In a six-axis arm this link joins the vertical base joint to the horizontal shoulder joint, whose axes cross at a point that serves as datum. The base joint ends in a ring of Ø184 × 18 mm that enters from below, where the link's mouth lies 120 mm under the datum. An equal ring enters from the side, with the mouth 124 mm out. Each ring has twelve radial M6 threads at mid-height and four radial 8 mm dowels at 90°, which carry the torque. The shoulder joint turns against the link with up to 1140 N m, the base joint with up to 864 N m. A 12 mm cable bundle runs from ring to ring inside. On top sits a light ring with a foot of Ø154 mm, held by three M3 screws on Ø128 mm and fed from within. It is used indoors, and 120 are needed a year.

Two large sockets at right angles and a hollow between them make a shape for casting. At 120 a year, that means sand-cast A356 round a single core, which is held through both sockets and through a 120 mm opening at the top.

The body is a ball of 100 mm radius with a 7 mm wall. At the side neck, 1140 N m of twist gives about 3.5 MPa, so the casting process and stiffness set the wall, not strength.

Both sockets are milled to Ø184 and 18 mm deep. The screws are countersunk, under a recess 1.5 mm deep for a sealing strip. Dowel holes are 8.4 mm, because link and ring are drilled apart; retaining compound fills the play.

The top is cut off flat, tilted 15° away from the side socket. Round its opening the wall thickens to a 14 mm collar, which gives the three blind M3 threads their depth.

The part in build123d (millimetres):

```python
"""Turret."""

import math
from functools import cache
from types import SimpleNamespace as Sizes
from typing import NamedTuple
from build123d import *

PITCH = {2.5: 0.45, 3: 0.5, 4: 0.7, 5: 0.8, 6: 1, 8: 1.25, 10: 1.5, 12: 1.75, 16: 2}
TAP_DRILL = {2.5: 2.05, 3: 2.5, 4: 3.3, 5: 4.2, 6: 5, 8: 6.8, 10: 8.5, 12: 10.2, 16: 14}
CLEARANCE = {2.5: 2.9, 3: 3.4, 4: 4.5, 5: 5.5, 6: 6.6, 8: 9, 10: 11, 12: 13.5, 16: 17.5}
SUNK_HEAD = 2.24  # of the thread's diameter
SUNK_BELOW = 0.4  # a countersunk head lies this far under the surface
DRILL_POINT = 140
LEAD_IN = 0.5


def path(points):
    """Lines through (x, y) points; a third number rounds that corner."""
    spots, edges = [Vector(*p[:2]) for p in points], []
    here = spots[0]
    for k in range(1, len(spots)):
        corner, radius = spots[k], points[k][2] if len(points[k]) > 2 and k < len(spots) - 1 else 0
        start = end = corner
        if radius:
            back, on = (spots[k - 1] - corner).normalized(), (spots[k + 1] - corner).normalized()
            half = math.acos(back.dot(on)) / 2
            start, end = corner + back * (radius / math.tan(half)), corner + on * (radius / math.tan(half))
        if (start - here).length > 1e-6:
            edges.append(Edge.make_line(here, start))
        if radius:
            edges.append(Edge.make_three_point_arc(start, corner + (back + on).normalized() * (radius / math.sin(half) - radius), end))
        here = end
    return edges


def outline(points):
    """The face inside a closed path."""
    middle = tuple((a + b) / 2 for a, b in zip(points[0][:2], points[-1][:2]))
    loop = [middle, *points, middle] if len(points[0]) > 2 or len(points[-1]) > 2 else [*points, points[0]]
    face = Face(Wire(path(loop))).clean()
    return face if face.normal_at().Z > 0 else -face


def beside(points, gap):
    """The path that runs at a gap to the left of another."""
    spots = [Vector(*p[:2]) for p in points]
    ways = [(b - a).normalized() for a, b in zip(spots, spots[1:])]
    moved = []
    for point, spot, a, b in zip(points, spots, [ways[0], *ways], [*ways, ways[-1]]):
        at = spot + Vector(-a.Y - b.Y, a.X + b.X) * (gap / (1 + a.dot(b)))
        moved.append((at.X, at.Y, *(r - math.copysign(1, a.cross(b).Z) * gap for r in point[2:])))
    return moved


def revolved(profile, plane=Plane.XY):
    """The solid of a closed (radius, height) profile about the plane's z."""
    with BuildPart(mode=Mode.PRIVATE) as part:
        with BuildSketch(Plane.XZ):
            add(outline(profile))
        revolve(axis=Axis.Z)
    return plane * part.part.solid()


def ring_profile(bore, outside, low, high, edge=0):
    a, b = bore / 2, outside / 2
    if not edge:
        return [(a, low), (b, low), (b, high), (a, high)]
    return [(a, low + edge), (a + edge, low), (b - edge, low), (b, low + edge), (b, high - edge), (b - edge, high), (a + edge, high), (a, high - edge)]


def bolt_circle(diameter, count, z=0, start=0):
    return [Rot(0, 0, start + 360 * k / count) * Pos(diameter / 2, 0, z) for k in range(count)]


def round_about(radius, z, angles):
    """Places on a cylinder, with z pointing out of it."""
    return [Rot(0, 0, a) * Pos(radius, 0, z) * Rot(0, 90, 0) for a in angles]


def spaced(count):
    return [360 * (k + 0.5) / count for k in range(count)]


class Drilled(NamedTuple):
    """A hole that runs from its place along -z; through is None for a counterbore with a flat floor."""
    place: Location
    d: float
    depth: float
    through: bool = True
    thread: float = 0
    thread_depth: float = 0
    sink: float = 0
    reamed: bool = False
    pitch: float = 0


def plain(places, d, depth, through=True, reamed=False):
    return [Drilled(p, d, depth, through, reamed=reamed) for p in places]


def countersunk(places, size, depth):
    return [Drilled(p, CLEARANCE[size], depth, sink=SUNK_HEAD * size + 2 * SUNK_BELOW) for p in places]


def tapped(places, size, screw_in):
    """Blind threads for screws that go in so far."""
    thread = math.ceil(screw_in + 1.5 * PITCH[size])
    return [Drilled(p, TAP_DRILL[size], thread + math.ceil(2 * PITCH[size]), False, size, thread) for p in places]


def point_length(d):
    return d / 2 / math.tan(math.radians(DRILL_POINT / 2))


def drill(holes):
    """Cuts the holes into the part that is being built; threads are plain, at their major diameter."""
    tools = []
    for h in holes:
        r = (h.thread or h.d) / 2
        side = [(h.sink / 2 + LEAD_IN, LEAD_IN), (r, r - h.sink / 2)] if h.sink else [(r, LEAD_IN)]
        if h.through is None:
            side += [(r, -h.depth), (0, -h.depth)]
        elif h.through:
            side += [(r, -h.depth - LEAD_IN), (0, -h.depth - LEAD_IN)]
        else:
            side += [(r, -h.thread_depth), (h.d / 2, -h.thread_depth)] * bool(h.thread) + [(h.d / 2, -h.depth), (0, -h.depth - point_length(h.d))]
        tools.append(revolved([(0, LEAD_IN), *side]).moved(h.place))
    add(tools, mode=Mode.SUBTRACT)


JOINT_GAP = 1  # between two links
BAND = 1.5  # thickness of the rubber strip over the radial screws
REGISTER = 2  # pilots at both ends of a reducer
INPUT_END = 4  # the wave generator's shaft stands out behind the reducer
FLOAT = 0.3  # the rear bearing is free so far either way; the reducer locates the rotor
BOARD = 1.6
CARRIER_FLOOR = 3
STANDOFF, SPIDER_STANDOFF = 6, 8  # before and behind the board
SPIDER = 5
ENCODER_RING, READER, READ_GAP = 3, 2, 0.5  # each ring is pressed on by a ram that stops on the standoffs, which sets its gap within 0.1
DOWEL_PLAY = 0.4  # round a dowel in its link, filled with retaining compound
HEAVY = Sizes(name="Heavy", shaft=30, bearing=42, bearing_w=7, bore=24, tube=20, tube_wall=1.5, tube_bearing=(6704, 27), pcd=72, screw=4, brake_screw=30,
              amps=(36, 50), bus=60, ring=44, board=110, post=3, plug_r=46, plug=(14, 22, 10), pin=3.2, wire=4, wire_r=35, wire_pitch=17.78, phase_plug=(10, 44, 16), lead=4, lead_hole=6,
              core=5.5, signal=5, bundle=12.4, grip=Sizes(d=24, h=16, flange=3, screw=3, length=8, r=20), stage=(28, 45))
HEAVY_CASE = Sizes(name="Heavy", d=84, h=22, disc=62, pcd=72, grams=720)


def joint(**sizes):
    j = Sizes(**sizes)
    j.back = -j.depth
    j.in_end = j.back - INPUT_END
    j.stack_top = j.back - REGISTER - 1 - j.winding
    j.stack_end = j.stack_top - j.stack
    j.hub_end = j.stack_top - j.rotor_seat
    j.wall_top = j.stack_end - j.winding - 1.5
    j.wall_end = j.wall_top - j.rear.bearing_w - 2
    j.bearing_top = j.wall_end + FLOAT + j.rear.bearing_w
    j.brake_end = j.wall_end - j.case.h
    j.carrier_end = j.brake_end - CARRIER_FLOOR
    j.board_at = j.carrier_end - STANDOFF
    j.shaft_end = j.board_at + READER + READ_GAP
    j.ring_at = j.board_at - BOARD - READER - READ_GAP - ENCODER_RING
    j.spider_at = j.board_at - BOARD - SPIDER_STANDOFF
    j.tube_end = j.spider_at - SPIDER
    j.mouth = j.out_z - JOINT_GAP
    j.web = j.out_z + j.sensor_h - j.out_screw - 1  # top of the sensor's hub and spokes
    j.tube_top = j.web - 1  # on a shoulder in the sensor
    j.seal_bore = j.od + 1
    j.ring = math.ceil(2 * j.screw + 6 * PITCH[j.screw] + 2)  # length of the casting's seat
    return j


LARGE = joint(name="Large", rear=HEAVY, frame=45, ratio=160, rated=820, peak=1140, hold=7, brake="Heavy", case=HEAVY_CASE, wires=HEAVY, grams=(6800, 2000, 860),
              od=195, flange=16, pcd=180, n=12, screw=8, screw_len=30, body=160, depth=44, out_z=32, out_d=126, out_pcd=100, out_n=12, out_screw=8, out_len=20,
              bore=52, pilot=70, in_d=70, in_pcd=61, in_screw=4, in_len=40,
              stator=115, stack=50, winding=6.5, gap_d=87, rotor=72, rotor_seat=27, torque=8.2, amps=41, rpm=2150, motor_g=(1450, 240, 640),
              cup=125, cup_flange=149, cup_pcd=138, cup_n=6, cup_screw=5, cup_foot=7, cup_len=16,
              sensor=184, sensor_h=18, sensor_hub=128, sensor_rim=156, spoke=20, socket=204, radial_n=12, radial=6, radial_len=20, dowel=(8, 16))
SPOKES = 4


def dowel_places(radius, z):
    """A dowel at the end of each spoke carries the joint's torque. It is pressed into the sensor alone."""
    return round_about(radius, z, range(0, 360, 360 // SPOKES))


def socket_wall(j):
    return (j.socket - j.sensor) / 2 - BAND


SHOULDER_Z = 344
PRINT = 30  # a core stands so far out of a mouth


def facing(y, way):
    """A mouth on the y axis; its x looks down."""
    return Plane((0, y, 0), x_dir=(0, 0, -1), z_dir=(0, way, 0))


def level(z, way=1, y=0):
    """A mouth square to z."""
    return Plane((0, y, z), x_dir=(0, 1, 0), z_dir=(0, 0, way))


def socket_core(j):
    """The cast hollow in the mouth that takes a torque sensor."""
    return [(0, PRINT), (j.sensor / 2 - 3, PRINT), (j.sensor / 2 - 3, -j.sensor_h - 5)]


def socket_places(j, mouth):
    return [mouth.location * p for p in round_about(j.socket / 2 - BAND, -j.sensor_h / 2, spaced(j.radial_n))]


def socket_dowels(j, mouth):
    return [mouth.location * p for p in dowel_places(j.socket / 2 - BAND, -j.sensor_h / 2)]


def socket_holes(j, mouth):
    return countersunk(socket_places(j, mouth), j.radial, socket_wall(j)) + plain(socket_dowels(j, mouth), j.dowel[0] + DOWEL_PLAY, socket_wall(j))


def machine_socket(j, mouth):
    bore = j.sensor / 2
    add(revolved([(0, 0), (bore + LEAD_IN, 0), (bore, -LEAD_IN), (bore, -j.sensor_h), (0, -j.sensor_h)], mouth), mode=Mode.SUBTRACT)
    add(revolved(ring_profile(j.socket - 2 * BAND, j.socket + 2, -j.sensor_h, 0), mouth), mode=Mode.SUBTRACT)
    drill(socket_holes(j, mouth))


FOOT_HEIGHT = 223
TURRET_BASE, TURRET_SIDE, TURRET_WALL = SHOULDER_Z - FOOT_HEIGHT - JOINT_GAP, 124, 7
TURRET_BALL, TURRET_BALL_Z = 100, 55
TURRET_BOSS = [(LARGE.socket / 2, 0), (LARGE.socket / 2, -LARGE.sensor_h - 1), (98, -28, 20), (90, -TURRET_SIDE)]
CROWN_TILT, CROWN_ABOVE, CROWN_OPENING, CROWN_PCD, CROWN_COLLAR = 15, 64, 120, 128, 14
LIGHT_RING_FOOT = 3
CROWN_SCREW = (3, 8)
TURRET_MOUTHS = level(-TURRET_BASE, -1), facing(-TURRET_SIDE, -1)
CROWN = Plane(Pos(0, 0, TURRET_BALL_Z) * Rot(-CROWN_TILT, 0, 0) * Pos(0, 0, CROWN_ABOVE) * Rot(0, 0, 90))


def boss_forms(j, boss, wall, mouth):
    (r0, z0, *_), (r1, z1) = beside(boss[-2:], -wall)
    start = min(z0, -j.sensor_h - 8) - 4
    core = [*socket_core(j), (r0 + (r1 - r0) * (start - z0) / (z1 - z0), start), (r1, z1), (0, z1)]
    return revolved([(0, 0), *boss, (0, boss[-1][1])], mouth), revolved(core, mouth)


def turret_forms():
    r, top, room = LARGE.socket / 2, TURRET_BALL_Z + TURRET_BALL, TURRET_BALL - TURRET_WALL
    boss, boss_core = boss_forms(LARGE, TURRET_BOSS, TURRET_WALL, TURRET_MOUTHS[1])
    with BuildPart(mode=Mode.PRIVATE) as skin:
        add(revolved([(0, -TURRET_BASE), (r, -TURRET_BASE), (r, -80, 300), (TURRET_BALL, -20, 300), (TURRET_BALL, top, TURRET_BALL), (0, top)], level(0)))
        split(bisect_by=CROWN, keep=Keep.BOTTOM)
        add(boss)
    with BuildPart(mode=Mode.PRIVATE) as core:
        add(revolved([*socket_core(LARGE), (room, -LARGE.sensor_h - 14), (room, -TURRET_BASE - top + TURRET_WALL, room), (0, -TURRET_BASE - top + TURRET_WALL)], TURRET_MOUTHS[0]))
        split(bisect_by=CROWN.offset(-CROWN_COLLAR), keep=Keep.BOTTOM)
        add(revolved(ring_profile(0, CROWN_OPENING, -2 * CROWN_COLLAR, PRINT), CROWN))
        add(boss_core)
    return skin.part.solid(), core.part.solid()


def crown_places(z):
    return bolt_circle(CROWN_PCD, 3, z)


def crown_holes():
    return tapped([CROWN.location * p for p in crown_places(0)], CROWN_SCREW[0], CROWN_SCREW[1] - LIGHT_RING_FOOT)


@cache
def make_turret():
    skin, core = turret_forms()
    with BuildPart() as part:
        add(skin)
        add(core, mode=Mode.SUBTRACT)
        for mouth in TURRET_MOUTHS:
            machine_socket(LARGE, mouth)
        drill(crown_holes())
    return part.part


result = make_turret()
```
